- Carries the moving end of a cable chain beside a travelling frame.
- Datum: outer side face of a rib on the frame, at its back edge and foot; x outward, y to the rear, z up.
- Rib: 10 mm thick, 63 mm high; M4 threads at y = -6, z = 31 and 54.
- Chain end: flat underside at z = 92; M4 bolts at x = 64.5 and 96.5, y = 43 and 60.
- One more M4 hole near the frame for an earth lead.
- Load: 10 N of chain and cables, shaken at every stop.
- The cables leave the chain toward the frame and need open space in front of it.
- 20 a year; indoor use.

The chain sits 92 mm up and well outside the rib, so the arm needs a web that climbs backward and a shelf that reaches out. Both come from one 3 mm blank with a single bend: the web stays flat against the rib, and the shelf folds off its top.

The shelf is 37 mm wide, which puts 10 mm of steel outside each row of chain bolts, and it reaches 110 mm. At the bend, 10 N at about 78 mm gives 780 / (37 x 3² / 6) = 14 MPa, so shaking is no danger to S355.

The web is widest at the rib, where two M4 screws hold it, and slopes up to the neck. In front of y = 33 there is no shelf, which keeps the cables' way free. The earth hole is on the shelf near the bend. Powder coating finishes it, with the earth lug's seat round that hole masked bare, since paint there would break the earth path.

CAD program (build123d, mm):

```python
"""Chain arm."""

from dataclasses import dataclass, replace
from math import cos, pi, sin
from build123d import *

WAYS = {"+X": (1, 0, 0), "-X": (-1, 0, 0), "+Y": (0, 1, 0), "-Y": (0, -1, 0), "+Z": (0, 0, 1), "-Z": (0, 0, -1)}
PITCH = {2: 0.4, 2.5: 0.45, 3: 0.5, 4: 0.7, 5: 0.8, 6: 1}
CLEARANCE = {2: 2.4, 2.5: 2.9, 3: 3.4, 4: 4.5, 5: 5.5, 6: 6.6}  # ISO 273, medium
COUNTERBORE = {3: 5.8, 4: 8, 5: 9.5, 6: 11}
SUNK_HEAD = 2.24  # ISO 10642: head over thread
DRILL_POINT = 0.3  # length of a 118 degree point over its diameter


@dataclass(frozen=True)
class Holes:
    """Like holes, entered from the face that looks along side. size is the screw or pin that they are for."""
    side: str
    at: list
    size: float
    depth: float
    kind: str = "clear"  # clear, drill, ream or tap
    through: bool = True
    recess: float = 0  # depth of the counterbore
    sunk: bool = False
    fine: float = 0  # pitch, if not coarse

    @property
    def d(self):
        return CLEARANCE[self.size] if self.kind == "clear" else self.size

    @property
    def pitch(self):
        return self.fine or PITCH[self.size]

    @property
    def drill(self):
        if self.kind == "tap":
            return round((self.size - self.pitch) * 20) / 20
        return round(self.d - 0.2, 1) if self.kind == "ream" else self.d

    @property
    def drill_depth(self):
        return self.depth + (1.6 * self.pitch if self.kind == "tap" else 0.6 if self.kind == "ream" else 0)

    def frames(self, below=0):
        return [Location(Plane(p, z_dir=WAYS[self.side])) * Pos(0, 0, -below) for p in self.at]

    def seats(self):
        return self.frames(self.recess)

    def reversed(self):
        return replace(self, side={"+": "-", "-": "+"}[self.side[0]] + self.side[1])


def beneath(holes, upper, lower, depth, through=False):
    """The threads in the piece at lower that meet the clearance holes of the piece at upper."""
    frames = [lower.inverse() * upper * f for f in holes.frames(holes.depth)]
    side = max(WAYS, key=lambda name: frames[0].z_axis.direction.dot(Vector(WAYS[name])))
    return Holes(side, [tuple(round(v, 3) for v in f.position) for f in frames], holes.size, depth, "tap", through)


def bolted(holes, upper, lower, sheet):
    """The clearance holes that carry on through the sheet at lower."""
    return replace(beneath(holes, upper, lower, sheet, True), kind="clear")


def lying(point, face, toward):
    """A place at point, with its z along face and its x along toward."""
    return Location(Plane(point, WAYS[toward], WAYS[face]))


def grid(xs, ys, zs):
    return [(x, y, z) for x in xs for y in ys for z in zs]


def apart(span, middle=0):
    return middle - span / 2, middle + span / 2


LUG_THICK = 0.8
EARTH_SCREW = Holes("+Z", [(0, 0, LUG_THICK)], 4, LUG_THICK)
DEPTH = 220
PLATE = 15
GROOVE = 2  # of the grooves and the shoulder that locate the walls, and the plates on the tables; a plate is pushed against one flank as it is screwed down
WALL_HEIGHT = 150
PEDESTAL_X = 13
TOP_WIDTH = 132
DECK = 2 * PLATE + WALL_HEIGHT - 2 * GROOVE
TOP_AT = Pos(PEDESTAL_X, 0, DECK - PLATE)
TABLE_TOP = 48
UPRIGHT_Y = -64
SADDLE_X = 12
SADDLE = 12
SADDLE_TOP = DECK + TABLE_TOP + SADDLE - GROOVE
UPRIGHT_HEIGHT = 108
UPRIGHT_AT = Pos(SADDLE_X, UPRIGHT_Y, SADDLE_TOP)
RIB = 10
RIB_SPAN = 88
RIB_DEPTH = 48
RIBS_AT = [UPRIGHT_AT * Pos(x, PLATE, 0) for x in apart(RIB_SPAN)]
CHAIN_WIDTH, CHAIN_HEIGHT, CHAIN_RADIUS, LOWER_RUN, UPPER_RUN = 70, 43, 75, 200, 100
BEND_LINKS = 5
LINK_PAD = 4
LINK_PITCH = 2 * CHAIN_RADIUS * sin(pi / 2 / BEND_LINKS)
CHAIN_PINS = [(2 * LINK_PITCH, -CHAIN_RADIUS), (LINK_PITCH, -CHAIN_RADIUS),
              *[(-CHAIN_RADIUS * sin(pi * k / BEND_LINKS), -CHAIN_RADIUS * cos(pi * k / BEND_LINKS)) for k in range(BEND_LINKS + 1)], (LINK_PITCH, CHAIN_RADIUS)]
CHAIN_LINE = [(LOWER_RUN, -CHAIN_RADIUS), *CHAIN_PINS, (UPPER_RUN, CHAIN_RADIUS)]
FOOT_AT, *LINKS_AT, HEAD_AT = [Location(Plane((a[0], 0, a[1]), (b[0] - a[0], 0, b[1] - a[1]), (a[1] - b[1], 0, b[0] - a[0]))) for a, b in zip(CHAIN_LINE, CHAIN_LINE[1:])]
HEAD_LENGTH = UPPER_RUN - LINK_PITCH
CHAIN_SCREW_X = (9, 26)
CHAIN_SCREW_Y = apart(32)
HEAD_SCREWS = Holes("+Z", grid([HEAD_LENGTH - x for x in CHAIN_SCREW_X], CHAIN_SCREW_Y, [LINK_PAD - CHAIN_HEIGHT / 2]), 4, LINK_PAD)
THIN, THICK = 2, 3  # sheet steel
CHAIN_RISE = CHAIN_RADIUS + CHAIN_HEIGHT / 2
Y_TRAY_TOP = SADDLE_TOP + UPRIGHT_HEIGHT + THIN
X_CHAIN_LINE = 141.5
X_CHAIN_BEND = 133
Y_CHAIN_LINE = -38
X_CHAIN_AT = Location((X_CHAIN_LINE, X_CHAIN_BEND, DECK + CHAIN_RISE), (0, 0, -90))
SKIRT_HOLES = -10.5
X_TRAY_AT = Pos(PEDESTAL_X + TOP_WIDTH / 2, -DEPTH / 2, DECK)
Y_TRAY_AT = Pos(-135, Y_CHAIN_LINE - CHAIN_WIDTH / 2 - THIN, Y_TRAY_TOP)
ARM_AT = RIBS_AT[1] * Pos(RIB / 2, RIB_DEPTH, 0)
ARM_TOP, ARM_REACH = DECK + 2 * CHAIN_RADIUS - SADDLE_TOP, 110  # the lower chain's arm
ARM_WEB = [(-13, 22), (5, 22), (70, 70), (70, 84), (33, 84), (33, 76), (-13, 62)]
ARM_SCREWS = Holes("+X", grid([THICK], [-6], (31, 54)), 4, THICK)
ARM_BOLTS = bolted(HEAD_SCREWS, X_CHAIN_AT * HEAD_AT, ARM_AT, THICK)
SHELF_TOP = Y_TRAY_TOP + 2 * CHAIN_RADIUS - THICK
TOW_AT = Pos(0, Y_CHAIN_LINE, SHELF_TOP)
LUGS_AT = [X_TRAY_AT * lying((0, 240, SKIRT_HOLES), "-X", "-Z"), TOP_AT * lying((32, DEPTH / 2, PLATE / 2), "+Y", "-Z"), ARM_AT * lying((17, 39, ARM_TOP), "+Z", "-Y"),
           Y_TRAY_AT * lying((179, 67, -THIN), "-Z", "+Y"), TOW_AT * lying((83.5, 17.5, THICK), "+Z", "-Y")]  # their seats are masked bare
ARM_EARTH, Y_TRAY_EARTH, TOW_EARTH = [bolted(EARTH_SCREW, *place) for place in zip(LUGS_AT[2:], (ARM_AT, Y_TRAY_AT, TOW_AT), (THICK, THIN, THICK))]
HANGING = (Align.CENTER, Align.CENTER, Align.MAX)
CUT = Mode.SUBTRACT


def cut_holes(*tables):
    for h in tables:
        with Locations(*h.frames()):
            Cylinder(h.d / 2, h.depth, align=HANGING, mode=CUT)
            if h.recess:
                Cylinder(COUNTERBORE[h.size] / 2, h.recess, align=HANGING, mode=CUT)
            if h.sunk:
                Cone(0, SUNK_HEAD * h.size / 2, SUNK_HEAD * h.size / 2, align=HANGING, mode=CUT)
            if not h.through:
                Cylinder(h.drill / 2, h.drill_depth, align=HANGING, mode=CUT)
                with Locations((0, 0, -h.drill_depth)):
                    Cone(0, h.drill / 2, DRILL_POINT * h.drill, align=HANGING, mode=CUT)


def outline(plane, points):
    with BuildSketch(plane) as sketch:
        with BuildLine():
            Polyline(*points, close=True)
        make_face()
    return sketch.sketch


def folded(plane, middle, sheet):
    """The section of a bent sheet round its middle line; the inner radius is one thickness."""
    with BuildSketch(plane) as sketch:
        with BuildLine():
            FilletPolyline(*middle, radius=1.5 * sheet)
        trace(line_width=sheet)
    return sketch.sketch


m, (back, neck), front = THICK / 2, ARM_WEB[3], ARM_WEB[4][0]
with BuildPart() as arm:
    extrude(outline(Plane.YZ, ARM_WEB), THICK, dir=WAYS["+X"])
    extrude(folded(Plane.XZ.offset(-front), [(m, neck), (m, ARM_TOP - m), (ARM_REACH, ARM_TOP - m)], THICK), back - front, dir=WAYS["+Y"])
    cut_holes(ARM_SCREWS, ARM_BOLTS, ARM_EARTH)

result = arm.part
```
